We need the driver that stops a faceplate or chuck from slipping round on a rotary table's spindle nose. It sits 85.7 mm from the axis.

- In the spindle flange: a 23.8 mm hole, 10 deep, with an M6 thread in the centre of its floor.
- In the faceplate or chuck: a 24 mm pocket, 10 deep, which drops over the driver as the two faces meet.

Size it for a 1,400 N m shock with no help from friction, which is 16.3 kN sideways. It must stay in the spindle when the chuck comes off, and be replaceable. Quantity: 60 a year.

At 16.3 kN sideways this is a short, stout peg. It is turned from pre-hardened 42CrMo4 bar, so no heat treatment follows.

The diameter is 23.72 mm, a hand fit in the 23.8 hole. It is 18 long: 10 in the flange and 8 standing out, which leaves 2 mm free at the end of the pocket. Less the 1 mm chamfer, 7 mm of it bears on the pocket: 16,300/(7 x 23.72) = 98 MPa.

One M6 screw down the middle holds it. The 11 mm counterbore is 12 deep, so the head lies well inside and 6 mm of steel is clamped. The counterbore passes the plane where the faces meet, and the ring left there has 347 mm², for 47 MPa in shear.

The part in OpenSCAD (millimetres):

```openscad
// Drive button.

$fn = 96;

CLEAR = 6.6;
HEAD = 11;
SLIP = 0.04;
BUTTON_D = 23.8;
BUTTON_L = 18;
BUTTON_GRIP = 6;
CHAMFER = 1;

eps = 0.01;

module button_body() {
    r = BUTTON_D / 2 - SLIP;
    rotate_extrude()
        polygon([
            [0, 0],
            [r - CHAMFER, 0],
            [r, CHAMFER],
            [r, BUTTON_L - CHAMFER],
            [r - CHAMFER, BUTTON_L],
            [0, BUTTON_L]
        ]);
}

module counterbore() {
    translate([0, 0, -eps])
        cylinder(h = BUTTON_L + 2 * eps, d = CLEAR);
    translate([0, 0, BUTTON_GRIP])
        cylinder(h = BUTTON_L - BUTTON_GRIP + eps, d = HEAD);
}

difference() {
    button_body();
    counterbore();
}
```
